To tilt a drone's nose camera through 117°, a small servo turns this gear against an acetal one of 26 teeth, module 0.6, 20° pressure angle, whose axis is 19.2 mm away. With the servo's axis as z and the mating gear's near face at z 0 (mm), that gear is 2.2 thick and lies at 180° from +x; from the camera's upper end of travel, this one turns 80° clockwise seen from +z. At that upper end the mating gear has a tooth on the line of centres and, on the same line, a 1.2 hole 2.3 inside its pitch circle. The servo's case ends at z −1.7, and its output shaft, 3.9 across with flats 3.0 apart that face ±x at the same end of travel, rises from there to z 1.2 and has a thread for an M1.4 screw. Torque here peaks at 17.5 mN·m, in dry air without grease, and the yearly need is 100,000.

The centre distance fixes the teeth: 2 × 19.2 / 0.6 − 26 = 38. Only 80° of travel is used, which is 8.5 tooth pitches, so a sector of 12 teeth is enough and saves room. It extends mostly to one side, because the stated position is one end of the travel.

PA6 runs dry against acetal with less wear than two gears of one plastic. Moulding forms teeth and socket in one shot. The tooth force is 17.5 / 11.4 = 1.5 N, or about 3 MPa at the root over 2.2 mm of width. Each tooth is thinned by 0.03 mm for backlash.

A 6.2 mm collar reaches toward the servo and stops 0.3 mm short of its case, which lengthens the flatted socket to 2.6 mm. One millimetre of plastic remains over the shaft's end for the screw to clamp. A 1.2 mm hole on the line of centres lets a fork set the mesh.

The model, in OpenSCAD:

```openscad
// Servo gear.

$fn = 96;
eps = 0.01;

DRAFT = 0.6;  // bosses, ribs and core pins
MODULE = 0.6;
SERVO_TEETH = 38;
BACKLASH = 0.06;
GEAR_X = [15.2, 17.4];
TIMING_D = 1.2;   // a hole in each gear, inside its pitch circle: both lie on the line of centres when the mesh is right
TIMING_IN = 2.3;
OUTPUT_X = [13.5, 16.4];
OUTPUT_D = 3.9;
OUTPUT_FLATS = 3;

GEAR_T = GEAR_X[1] - GEAR_X[0];
hub = GEAR_X[0] - OUTPUT_X[0] - 0.3;

function polar(r, degrees) = r * [cos(degrees), sin(degrees)];

// A toothed sector on a hub: involute, 20 degrees; centres are the teeth's angles.
module sector(teeth, centres, hub, steps = 8) {
    pitch = MODULE * teeth / 2;
    base = pitch * cos(20);
    root = pitch - 1.25 * MODULE;
    tip = pitch + MODULE;
    involute = function(r) let (a = acos(min(base / r, 1))) tan(a) - a * PI / 180;
    half = function(r) ((PI * MODULE - BACKLASH) / 4 / pitch + involute(pitch) - involute(r)) * 180 / PI;
    low = max(base, root + 0.05);
    radii = [for (i = [0:steps]) low + (tip - low) * i / steps];
    last = centres[len(centres) - 1] + 180 / teeth;

    polygon([
        [0, 0],
        for (a = centres) each [
            polar(root, a - 180 / teeth),
            polar(root, a - half(low)),
            for (r = radii) polar(r, a - half(r)),
            for (i = [steps:-1:0]) polar(radii[i], a + half(radii[i])),
            polar(root, a + half(low))
        ],
        polar(root, last)
    ]);
    circle(hub);
}

module double_d(d, flats) {
    intersection() {
        circle(d = d);
        square([flats, d], center = true);
    }
}

module servo_gear() {
    difference() {
        union() {
            linear_extrude(GEAR_T)
                difference() {
                    sector(SERVO_TEETH, [for (k = [-2:9]) 180 + 360 / SERVO_TEETH * (k + 0.5)], 3.6);
                    translate([TIMING_IN - MODULE * SERVO_TEETH / 2, 0])
                        circle(d = TIMING_D);
                }
            translate([0, 0, -hub])
                cylinder(h = hub + 0.2, r1 = 3.1, r2 = 3.1 + (hub + 0.2) * tan(DRAFT));
        }
        translate([0, 0, -hub - eps])
            linear_extrude(hub + OUTPUT_X[1] - GEAR_X[0] + eps)
                double_d(OUTPUT_D + 0.04, OUTPUT_FLATS + 0.04);
        cylinder(h = 10, r = 0.8, center = true);
    }
}

servo_gear();
```
